Close the top of a museum robot with one smooth arched roof that lifts off for service and bears 150 N in the middle or on its stop post. With z 0 on the ring below (x -112 to 165, y ±90, front corners R56), that ring offers a spigot 5 mm high, 3.4 mm inside its outline and ending at x 121, short of the nose, M3 inserts facing the rear wall at y ±79, z 6, and a front bar at x 156.4 to 160.4 with two mouths, 11.6 x 3.4 mm, at y ±14. On top stand a tablet prop on two pads (60, ±23) at z 53.3, with a tablet case that leans back 38° on it and can tip 8° forward about a line across the roof at x 107.1, z 60, and a post at (-50, 56), z 50, with three M3 screws on a 29 mm circle and leads down its middle; inside go a card reader at (-53, 0), z 39, a 36 mm speaker on the rear wall at y -24, z 26, and a 6 mm microphone at (139, -68), z 22. One roof a year is needed.

A shallow arch printed in filament shows every layer as a step, so the cap is white nylon from a powder printer, which also needs no supports under the hooks and seats inside.

The arch is 3 mm thick and curved as an ellipse, which carries a central push towards the side walls; these are 2.2 mm thick. Where recesses cut 1.6 mm into the top, ribs below restore the 3 mm, and another rib runs under the tablet's saddle.

Two hooks, 10 mm wide and 2.6 mm thick, slide into the bar's mouths with 0.8 mm play. They hold the nose down, so only two screws at the tail have to come out.

The post stands on a level pad, 42 mm across, with a 2 mm spigot to centre it and a hole for its leads. The reader has four bosses, the microphone a bored seat, and the speaker a ring behind a grille of 19 holes.

The model, in CadQuery:

```python
"""Roof cap."""

import cadquery as cq
from math import cos, radians, sin, tan

SHELL_REAR, SHELL_FRONT, SHELL_HALF, NOSE_R, TAIL_R = -112, 165, 90, 56, 2
NOSE_X = SHELL_FRONT - NOSE_R
SKIRT_Z, SKIRT_H, BAND_H, RING_H, CAP_H = 62, 50, 14, 30, 53
BAND_Z = SKIRT_Z + SKIRT_H
RING_Z = BAND_Z + BAND_H
CAP_Z = RING_Z + 2 * RING_H
STEP = 0.8  # the cap and the lower half of each ring stand back by this
WALL = 3
LEAD_IN = 0.6
SEAM_INSET = 2
ARCH_HALF, ARCH_RISE, EAVE_H, FACET_ANGLE, BROW, BROW_T = 100, 68, 8, 20, 3, 3
RECESSES, RECESS_HALF, RECESS_DEPTH = [(-61, -45), (75, 93)], 55, 1.6
RECESS_RIB, RECESS_RIB_HALF, RECESS_RIB_DEPTH = (78, 86), 51, 0.4
CAP_SEAM_Y, CAP_SEAM_W, CAP_SEAM_DEPTH = -31, 0.6, 0.4
MIC_AT = (139, -68)
MIC_D, MIC_H, MIC_Z = 6, 4, 208
EYE_AT, EYE_ANGLE, EYE_W, EYE_SLOT, EYE_Z = (96.5, 66), -53, 8, (3.4, 9), 234
EYE_DEPTH = 8
LEDGE_X, LEDGE_HALF, LEDGE_TOP = (98, 122), 16, 246.5
RAMP_ANGLE = 23
SADDLE_X, SADDLE_HALF = (46, 74), 45
M3_CLEAR = 3.4
CAP_SCREW_Y = 79
CAP_SCREW_Z = 6
HOOK_W = 10
HOOK_T = 2.6
HOOK_Y = 14
KEEPER_T = 4
KEEPER_PLAY = 1.6
KEEPER_X = SHELL_FRONT - WALL - KEEPER_PLAY - KEEPER_T
STOP_AT = (-50, 56)
STOP_PAD_Z = 236
STOP_PAD_D = 42
STOP_PANEL = 4
POST_PILOTS, POST_PCDS, POST_SCREWS = (19, 34), (29, 43), 3  # at its foot and at its head
PILOT_H = 2
PILOT_WALL = 1.6
SPEAKER_AT, SPEAKER_D = (-24, 212), 36
READER_X, READER_Z = sum(RECESSES[0]) / 2, 225
READER_HOLES = [(s * x, y) for x, y in ((17, -14), (12.5, 23)) for s in (1, -1)]  # RC522 module
TABLET_H = 137
CASE_CHIN = 16
CASE_BACK = 11
CASE_LOW = -TABLET_H / 2 - CASE_CHIN
LEAN = 38
SCREEN_AT = cq.Vector(69, 0, 317.5)
SCREEN_UP = cq.Vector(-sin(radians(LEAN)), 0, cos(radians(LEAN)))
SCREEN_OUT = cq.Vector(cos(radians(LEAN)), 0, sin(radians(LEAN)))
CASE_BACK_AT = SCREEN_AT - SCREEN_OUT * CASE_BACK
COVER_T = 2
COVER_Z = 241
PAD_T = 1.7
SPINE_R = 3
HINGE_Z = COVER_Z + COVER_T + SPINE_R
HINGE_X = CASE_BACK_AT.x - (SPINE_R + (HINGE_Z - CASE_BACK_AT.z) * SCREEN_OUT.z) / SCREEN_OUT.x
HINGE_TO_EDGE = (cq.Vector(HINGE_X, 0, HINGE_Z) - SCREEN_AT).dot(SCREEN_UP) - CASE_LOW
TAPPING_PILOT = 2.3
SIDES = (1, -1)


def plan(inset, height, shift=0):
    """The shell's outline, drawn in by inset and raised to height."""
    body = (
        cq.Workplane(origin=((SHELL_FRONT + SHELL_REAR) / 2 + shift, 0, 0))
        .box(SHELL_FRONT - SHELL_REAR - 2 * inset, 2 * (SHELL_HALF - inset), height, centered=(True, True, False))
        .edges("|Z and >X").fillet(NOSE_R - inset)
    )
    if inset < SEAM_INSET:
        body = body.edges("|Z and <X").fillet(TAIL_R - inset)
    return body


def windows(spans, half, height):
    """Blocks from the floor to height: one for each (from, to) along X, all half to either side."""
    sketch = cq.Workplane()
    for a, b in spans:
        sketch = sketch.moveTo((a + b) / 2, 0).rect(b - a, 2 * half)
    return sketch.extrude(height)


def crown(depth, facets=True):
    """The roof's cross-section run lengthwise, depth under its skin: an elliptic arch between two steep facets."""
    reach = SHELL_FRONT + 10
    slope = tan(radians(FACET_ANGLE))
    foot = SHELL_HALF - STEP + (EAVE_H + 10) * slope - depth / cos(radians(FACET_ANGLE))
    arch = (
        cq.Workplane("YZ", origin=(-reach, 0, CAP_H - ARCH_RISE))
        .ellipse(ARCH_HALF - depth, ARCH_RISE - depth)
        .extrude(2 * reach)
    )
    if facets:
        arch = arch.intersect(
            cq.Workplane("YZ", origin=(-reach, 0, 0))
            .polyline([(-foot, -10), (foot, -10), (foot - 80 * slope, 70), (80 * slope - foot, 70)])
            .close()
            .extrude(2 * reach)
        )
    return arch


def cylinder(d, h, x, y, z):
    """An upright cylinder standing on (x, y, z)."""
    return cq.Workplane(origin=(x, y, z)).circle(d / 2).extrude(h)


def pilot(d):
    """A short hollow spigot that centres one end of the stop's post"""
    return (
        cq.Workplane()
        .circle(d / 2).extrude(PILOT_H)
        .faces(">Z").edges().chamfer(LEAD_IN)
        .faces(">Z").workplane().hole(d - 2 * PILOT_WALL)
    )


rear, ramp = SHELL_REAR + STEP, radians(RAMP_ANGLE)
seat = COVER_Z - CAP_Z
reader_points = [(READER_X + x, y) for x, y in READER_HOLES]

room = plan(WALL, CAP_H).intersect(crown(WALL))

# two ribs back the recesses, a third lies under the tablet's prop
ribs = windows(
    [(a - 3, b + 3) for a, b in RECESSES] + [(sum(SADDLE_X) / 2 - 1.2, sum(SADDLE_X) / 2 + 1.2)],
    RECESS_HALF + 3,
    CAP_H,
).cut(crown(WALL + RECESS_DEPTH, False))

# seats for the reader, the microphone and the speaker
reader_seats = cq.Workplane(origin=(0, 0, READER_Z - CAP_Z)).pushPoints(reader_points).circle(3).extrude(CAP_H)
mic_seat = cylinder(10, CAP_H, *MIC_AT, MIC_Z - CAP_Z)
speaker_seat = (
    cq.Workplane("YZ", origin=(SHELL_REAR + WALL, SPEAKER_AT[0], SPEAKER_AT[1] - CAP_Z))
    .circle(SPEAKER_D / 2 + 1.8)
    .circle(SPEAKER_D / 2 + 0.2)
    .extrude(3)
)
room = room.cut(ribs).cut(reader_seats).cut(mic_seat).cut(speaker_seat)

recess_rib = windows([RECESS_RIB], RECESS_RIB_HALF, CAP_H + 1).intersect(crown(RECESS_RIB_DEPTH, False))

# down the front wall, from under the brow
seam = (
    cq.Workplane(origin=(SHELL_FRONT - STEP - CAP_SEAM_DEPTH, CAP_SEAM_Y, 0))
    .box(CAP_SEAM_DEPTH, CAP_SEAM_W, CAP_H, centered=(False, True, False))
    .intersect(crown(BROW_T + 1, False))
)

recesses = windows(RECESSES, RECESS_HALF, CAP_H + 1).cut(crown(RECESS_DEPTH, False)).cut(recess_rib)

# The arch runs on over the front wall as a brow
brow = (
    plan(STEP, CAP_H + 1, shift=BROW)
    .cut(crown(BROW_T, False))
    .intersect(cq.Workplane(origin=(NOSE_X, 0, 0)).box(100, 200, 100, centered=(False, True, False)))
)
cap = plan(STEP, CAP_H + 1).union(brow).intersect(crown(0)).cut(recesses).cut(seam)

# level pad and pilot for the stop's post
cap = cap.union(cylinder(STOP_PAD_D, STOP_PAD_Z - CAP_Z, *STOP_AT, 0))
cap = cap.union(pilot(POST_PILOTS[0]).translate((*STOP_AT, STOP_PAD_Z - CAP_Z)))

# Saddle and two-post eye under the tablet's prop; the ledge's ramp stays clear of the tablet's case when it is tipped forward
cap = cap.union(windows([SADDLE_X], SADDLE_HALF, seat - PAD_T))
eye_slot = cq.Workplane(origin=(0, 0, EYE_Z - CAP_Z)).box(EYE_DEPTH, *EYE_SLOT).edges("|X").fillet(1)
eye = (
    cq.Workplane()
    .box(EYE_DEPTH, EYE_W, seat, centered=(True, True, False))
    .cut(eye_slot)
    .rotate((0, 0, 0), (0, 0, 1), EYE_ANGLE)
    .translate((*EYE_AT, 0))
)
cap = cap.union(eye)

ramp_x, ramp_z = HINGE_X + HINGE_TO_EDGE * sin(ramp), HINGE_Z - CAP_Z - HINGE_TO_EDGE * cos(ramp)
ledge = LEDGE_TOP - CAP_Z
cap = cap.union(
    cq.Workplane("XZ", origin=(0, LEDGE_HALF, 0))
    .polyline([
        (LEDGE_X[0], 0), (LEDGE_X[1], 0), (LEDGE_X[1], ledge), (ramp_x + (ledge - ramp_z) / tan(ramp), ledge),
        (ramp_x, ramp_z), (ramp_x, seat), (LEDGE_X[0], seat),
    ])
    .close()
    .extrude(2 * LEDGE_HALF)
)

cap = cap.cut(room)
cap = cap.cut(cylinder(MIC_D + 0.4, MIC_H, *MIC_AT, MIC_Z - CAP_Z))
cap = cap.cut(cylinder(3, CAP_H, *MIC_AT, MIC_Z - CAP_Z))
cap = cap.cut(
    cq.Workplane(origin=(0, 0, READER_Z - CAP_Z)).pushPoints(reader_points).circle(TAPPING_PILOT / 2).extrude(8.5)
)

# the way for the stop's leads, and the post's screws
panel_z = STOP_PAD_Z - STOP_PANEL - CAP_Z
cap = cap.cut(cylinder(POST_PILOTS[0] - 2 * PILOT_WALL, STOP_PANEL, *STOP_AT, panel_z))
cap = cap.cut(cylinder(STOP_PAD_D - 2 * WALL, CAP_H / 2, *STOP_AT, panel_z - CAP_H / 2))
cap = cap.cut(
    cq.Workplane(origin=(*STOP_AT, panel_z))
    .polarArray(POST_PCDS[0] / 2, 0, 360, POST_SCREWS)
    .circle(M3_CLEAR / 2)
    .extrude(STOP_PANEL)
)

# cap screws and speaker grille
cap = cap.cut(
    cq.Workplane("YZ", origin=(rear, 0, 0))
    .pushPoints([(s * CAP_SCREW_Y, CAP_SCREW_Z) for s in SIDES])
    .circle(M3_CLEAR / 2)
    .extrude(WALL - STEP)
)
grille = cq.Workplane("YZ", origin=(rear, SPEAKER_AT[0], SPEAKER_AT[1] - CAP_Z)).circle(1.8)
for radius, count in ((6.5, 6), (13, 12)):
    grille = grille.polarArray(radius, 0, 360, count).circle(1.8)
cap = cap.cut(grille.extrude(WALL - STEP))

# hooks that slide under the upper ring's keeper
for s in SIDES:
    cap = cap.union(
        cq.Workplane("XZ", origin=(0, s * HOOK_Y + HOOK_W / 2, 0))
        .polyline([
            (SHELL_FRONT - WALL, 0), (SHELL_FRONT - WALL, HOOK_T), (KEEPER_X + LEAD_IN, HOOK_T),
            (KEEPER_X, HOOK_T - LEAD_IN), (KEEPER_X, LEAD_IN), (KEEPER_X + LEAD_IN, 0),
        ])
        .close()
        .extrude(HOOK_W)
    )

result = cap
```
